- Floor and back of a press's control housing; it carries the mains parts.
- Datum: front side-screw axis, on the middle plane.
- Frame plates 152 mm apart. M6 screws on each side at the datum and 35 mm behind, 6 mm below it.
- A plastic hood rests 32 mm above the datum. M4 screws: two 33 mm in front, 25 mm either side; two through its back wall, whose inner face is 87 mm behind, 39.5 mm up, 55 mm either side. That wall leans 1 degree.
- To mount: C20 inlet (24.5 x 32 mm opening), rocker switch (19.2 x 12.9 mm), two M16 glands, one at the back and one below, and a relay with screws 47.6 mm apart over a 60 x 50 mm heat sink.
- Must be earthed, earth both frame plates through its side screws, and let heat out. 1,500 a year.

Mains parts and an earth connection call for a metal tray. One blank of 1.5 mm DC01 steel, laser cut and bent with a 1.5 mm inside radius, needs no tool of its own. It is powder coated, but on the inside the steel stays bare in and round the holes for the earth stud and the M6 nuts, so that the earth wire and the frame's screws meet metal.

The floor lies 19 mm below the datum. Both sides rise to the hood's rim. They measure 151.5 mm over their outer faces, as the full 152 mm would leave no room between the frame plates for the coat, about 0.1 mm a side; the screws draw the sides out to the plates. Their 8.7 mm holes take M6 clinch nuts, so the screws go in from outside. An M6 clinch nut needs about 8.6 mm from its centre to an edge. If the sides' sloping edge began at the floor's front bend, the front nuts would have only 6.8 mm: it stands 2 mm further forward, beside the apron, and gives them 8.7 mm.

The back is bent to 91 degrees to lie along the hood's leaning wall, and carries the inlet, switch and harness gland. At the front an apron rises at 72 degrees and ends in a level lip for the hood's front screws. Their M4 clinch nuts need about 6.9 mm to the lip's front edge and have 7 mm; a lip 0.5 mm shorter would leave only 6.5 mm.

The floor has holes for the second gland, the relay and an earth stud, and five 24 x 3 mm vents.

The model, in FreeCAD:

```python
"""Tray."""

import FreeCAD as App
import Part
from FreeCAD import Vector
from math import cos, radians, sin, tan

FRAME_Y = 76
FRAME_TOP = 385
TRAY_SCREWS = [(370, 353), (405, 347)]
DRAFT = 1
LIP_X = 330  # the lip's front edge, 7 from its clinch nuts' centres
LIP_SCREWS = [(337, -25), (337, 25)]
TRAY_T, TRAY_Z, TRAY_FRONT, TRAY_REAR, TRAY_FRONT_BEND, TRAY_WALL = 1.5, 334, 368, 455, 72, 63
SIDE_PLAY = 0.25  # between each side and its frame plate, for the coat
SIDE_FORWARD = 2  # the sides' sloping edges start so far in front of the floor, to give the clinch nuts room
RELAY, RELAY_HOLES, LEAD_GLAND, EARTH_STUD = (412, 42), 47.6, (386, 0), (388, -45)
INLET, ROCKER, HARNESS_GLAND, HOOD_SCREWS = (22, -45), (22, 0), (34, 55), [(55.5, -55), (55.5, 55)]  # on the tray's back
INLET_CUT, ROCKER_CUT = (24.5, 32), (19.2, 12.9)  # IEC 60320 C20 inlet, rocker switch
RELAY_SCREWS = [(RELAY[0] + x, RELAY[1]) for x in (-RELAY_HOLES / 2, RELAY_HOLES / 2)]


def plate(length, width):
    return Part.makeBox(length, width, TRAY_T, Vector(0, -width / 2, 0))


def round_hole(point, diameter):
    return Part.makeCylinder(diameter / 2, TRAY_T, Vector(*point, 0))


def rect_hole(point, size):
    return Part.makeBox(*size, TRAY_T, Vector(point[0] - size[0] / 2, point[1] - size[1] / 2, 0))


def slot(x, y, length, width):
    r = width / 2
    a = length / 2 - r
    outline = [
        Part.LineSegment(Vector(x - a, y - r, 0), Vector(x + a, y - r, 0)),
        Part.Arc(Vector(x + a, y - r, 0), Vector(x + a + r, y, 0), Vector(x + a, y + r, 0)),
        Part.LineSegment(Vector(x + a, y + r, 0), Vector(x - a, y + r, 0)),
        Part.Arc(Vector(x - a, y + r, 0), Vector(x - a - r, y, 0), Vector(x - a, y - r, 0)),
    ]
    return Part.Face(Part.Wire([c.toShape() for c in outline])).extrude(Vector(0, 0, TRAY_T))


def round_corners(leg, radius):
    """Round the two corners at the leg's far end."""
    end = leg.BoundBox.XMax
    corners = [
        e for e in leg.Edges
        if abs(e.tangentAt(e.FirstParameter).z) > 0.9 and e.CenterOfMass.x > end - 0.01
    ]
    return leg.makeFillet(radius, corners)


def moved(shape, placement):
    shape.Placement = placement * shape.Placement
    return shape


def bend_centre(t, r, angle):
    return t + r if angle > 0 else -r


def past_bend(t, r, angle):
    z = bend_centre(t, r, angle)
    return App.Placement(Vector(0, 0, 0), App.Rotation(Vector(0, 1, 0), -angle), Vector(0, 0, z))


def folded(t, r, edge, width, angle, leg):
    """A bend at an edge, with the leg that follows it; the leg is drawn flat, along x."""
    z = bend_centre(t, r, angle)
    y = width / 2
    section = Part.Face(Part.makePolygon([
        Vector(0, -y, 0), Vector(0, y, 0), Vector(0, y, t), Vector(0, -y, t), Vector(0, -y, 0),
    ]))
    bend = section.revolve(Vector(0, 0, z), Vector(0, -1 if angle > 0 else 1, 0), abs(angle))
    return moved(bend.fuse(moved(leg, past_bend(t, r, angle))), edge)


def edge_at(x, y, heading):
    return App.Placement(Vector(x, y, 0), App.Rotation(Vector(0, 0, 1), heading))


TRAY_Y, TRAY_MID = FRAME_Y - SIDE_PLAY - 2 * TRAY_T, (TRAY_FRONT + TRAY_REAR) / 2


def tray_sheet():
    """The floor of the control housing, with its underside at z = 0 and x toward the back.

    The brief's datum is at x = 370, z = 19. FRAME_TOP, TRAY_Z and TRAY_SCREWS give heights from the press's foot.
    """
    half, rise = (TRAY_REAR - TRAY_FRONT) / 2, FRAME_TOP - TRAY_Z - 2 * TRAY_T
    holes = [round_hole(LEAD_GLAND, 16.2), round_hole(EARTH_STUD, 4)]
    holes += [round_hole(p, 4.5) for p in RELAY_SCREWS]
    holes += [slot(432, -38 + y, 24, 3) for y in (-20, -10, 0, 10, 20)]  # vents
    tray = Part.makeBox(2 * half, 2 * TRAY_Y, TRAY_T, Vector(TRAY_FRONT, -TRAY_Y, 0)).cut(holes)

    holes = [round_hole(p, 5.4) for p in HOOD_SCREWS]
    holes += [round_hole(HARNESS_GLAND, 16.2), rect_hole(INLET, INLET_CUT), rect_hole(ROCKER, ROCKER_CUT)]
    back = round_corners(plate(TRAY_WALL, 2 * TRAY_Y), 3).cut(holes)

    sides = []
    for s in (-1, 1):
        outline = [
            Vector(0, -s * half, 0),
            Vector(rise, -s * half, 0),
            Vector(rise, s * (half + SIDE_FORWARD + rise / tan(radians(TRAY_FRONT_BEND))), 0),
            Vector(0, s * (half + SIDE_FORWARD), 0),
        ]
        side = Part.Face(Part.makePolygon(outline + outline[:1])).extrude(Vector(0, 0, TRAY_T))
        side = round_corners(side, 2).cut([
            round_hole((z - TRAY_Z - 2 * TRAY_T, s * (TRAY_MID - x)), 8.7) for x, z in TRAY_SCREWS
        ])
        sides.append(folded(TRAY_T, TRAY_T, edge_at(TRAY_MID, s * TRAY_Y, s * 90), 2 * half, 90, side))

    # The apron rises to the hood's rim, where its lip is bent back to level.
    a = radians(TRAY_FRONT_BEND)
    apron = (FRAME_TOP - TRAY_Z - TRAY_T - 3 * TRAY_T * (1 - cos(a))) / sin(a)
    lip_root = TRAY_FRONT - 3 * TRAY_T * sin(a) - apron * cos(a)
    lip = round_corners(plate(lip_root - LIP_X, 2 * TRAY_Y), 3).cut([
        round_hole((lip_root - x, y), 5.4) for x, y in LIP_SCREWS
    ])
    front = plate(apron, 2 * TRAY_Y).fuse(
        folded(TRAY_T, TRAY_T, edge_at(apron, 0, 0), 2 * TRAY_Y, -TRAY_FRONT_BEND, lip)
    )
    return tray.multiFuse(sides + [
        folded(TRAY_T, TRAY_T, edge_at(TRAY_FRONT, 0, 180), 2 * TRAY_Y, TRAY_FRONT_BEND, front),
        folded(TRAY_T, TRAY_T, edge_at(TRAY_REAR, 0, 0), 2 * TRAY_Y, 90 + DRAFT, back),
    ]).removeSplitter()


result = tray_sheet()
Part.show(result)
```
